A drone's spray pump turns a rubber wheel with flexible vanes; this part is its casing. Datum: shaft axis on the motor-side face, z away from the motor; mm.

- Wheel: eight vanes, 38 free diameter, 30.2 high, on an 8 shaft.
- A flat cover closes the casing at z 37 with an O-ring of 38 bore.
- Shaft seal, 16 x 4, pressed in from the motor side. The motor's spigot, 20 across, ends at z 0 and backs it.
- Three M3 screws run through cover, casing and a 2 mm mounting plate into the motor, on a radius of 25, at 90°, 210° and 330°.
- Hoses leave towards -y at z 22, ending at y -42: suction of 13 bore at x -11.5, delivery of 10 at x 11.5.
- 15 L/min at about 3,000 rpm; pressure up to 2 bar. The motor reaches 3,800 rpm.
- Pesticides and fertiliser.
- 20,000 a year.

To pump, the vanes must bend more on one side than on the other. The chamber is about 36 mm across and 30 mm deep, with a flat 16.2 mm from the axis between the ports. Vanes press about 1 mm on the bore and nearly 3 mm on the flat. This moves some 5 cm³ a turn, or 15 L/min at 3,000 rpm if nothing slips back past the vanes. Under pressure some does, and the pump must turn faster: 3,800 rpm moves 19 L/min, which leaves a fifth for slip. Whether that is enough at 2 bar has to be measured.

The land between the port holes is 14.6 mm wide. The vanes follow each other every 14.1 mm, so one always closes the way back.

PP-GF30 resists the chemicals and moulds with the barbs in one piece. Each port has its own slide; the chamber draws upward with half a degree of draft. The wall is nearly 4 mm, and 2 bar stresses it by only 1 MPa. Behind the flat it is about 6 mm and may sink a little; the vanes, pressed nearly 3 mm there, follow that.

The seal's pocket opens to the motor side. A ring-shaped recess round it keeps the floor from becoming a thick lump that would sink.

The model, in CadQuery:

```python
"""Pump body. The cam's land between the ports is wider than the vanes' pitch; a turn sweeps 5 cm3, which is 15 L/min at 3000 rpm without slip."""

import math
import cadquery as cq

Y, Z = cq.Vector(0, 1, 0), cq.Vector(0, 0, 1)
DRAFT = 1
PUMP_SCREW_R = 25
PUMP_SCREW_ANGLES = (90, 210, 330)
CHAMBER_R = 18
CHAMBER_Z = 7
PUMP_H = 37
PUMP_CAM = 2
PORT_X = 11.5
PORT_Z = 22
PORT_L = 42
PUMP_SHAFT_D = 8
BARB_D = 10
SUCTION_BARB_D = 13
BARB_WALL = 1.7


def polar(r, angle):
    return r * math.cos(math.radians(angle)), r * math.sin(math.radians(angle))


def rod(d, start, way, length, draft):
    """A round boss or hole; it narrows by the draft."""
    end_r = d / 2 - length * math.tan(math.radians(draft))
    return cq.Workplane(obj=cq.Solid.makeCone(d / 2, end_r, length, cq.Vector(start), way))


def socket_core(d, floor, way, length):
    """The bore of a moulded tube socket, from its floor out to its mouth."""
    mouth_d = d + 0.1 + 2 * length * math.tan(math.radians(0.5))
    return rod(mouth_d, cq.Vector(floor) + way * length, -way, length, 0.5)


PUMP_SCREWS = [polar(PUMP_SCREW_R, a) for a in PUMP_SCREW_ANGLES]
PUMP_PORTS = [(-PORT_X, SUCTION_BARB_D), (PORT_X, BARB_D)]


def hose_barb(d, tip, length):
    """A spigot with a bead behind its tip."""
    r = d / 2
    return (
        cq.Workplane("XY", origin=tip)
        .polyline([(0, length), (r, length), (r, 6), (r + 0.6, 5), (r - 0.2, 0.3), (r - 1, 0), (0, 0)])
        .close()
        .revolve(360, (0, 0, 0), (0, 1, 0))
    )


# The chamber is round, with a drafted flat for the cam's land
land_y = PUMP_CAM - CHAMBER_R - 0.17
land = (
    cq.Workplane("YZ")
    .polyline([(land_y, PUMP_H), (30, PUMP_H), (30, 0), (land_y + PUMP_H * math.tan(math.radians(0.5)), 0)])
    .close()
    .extrude(30, both=True)
)
chamber = rod(2 * CHAMBER_R + 0.35, (0, 0, PUMP_H), -Z, PUMP_H - CHAMBER_Z, 0.5).intersect(land)

# The body and its screw bosses narrow both ways from the ports' plane
piece = cq.Workplane("XY")
for way, length in ((Z, PUMP_H - PORT_Z), (-Z, PORT_Z)):
    piece = piece.union(rod(2 * CHAMBER_R + 8.4, (0, 0, PORT_Z), way, length, DRAFT))
    for x, y in PUMP_SCREWS:
        piece = piece.union(rod(9, (x, y, PORT_Z), way, length, DRAFT))
for x, d in PUMP_PORTS:
    piece = piece.union(hose_barb(d, (x, -PORT_L, PORT_Z), PORT_L - 10))

piece = piece.cut(chamber)
for x, d in PUMP_PORTS:
    piece = piece.cut(socket_core(d - 2 * BARB_WALL, (x, -7, PORT_Z), -Y, PORT_L - 7))

# Shaft seal's seat and shaft hole
piece = piece.cut(cq.Workplane("XY").circle(16 / 2).extrude(4))
piece = piece.cut(rod(PUMP_SHAFT_D + 1, (0, 0, 0), Z, CHAMBER_Z + 1, DRAFT))

# Ring groove in the underside
groove = (
    cq.Workplane("XZ")
    .polyline([(11, 0), (18.5, 0), (18.3, 3.6), (11.2, 3.6)])
    .close()
    .revolve(360, (0, 0, 0), (0, 1, 0))
)
piece = piece.cut(groove)

for x, y in PUMP_SCREWS:
    piece = piece.cut(rod(3.8, (x, y, 0), Z, PUMP_H, 0.5))

result = piece
```
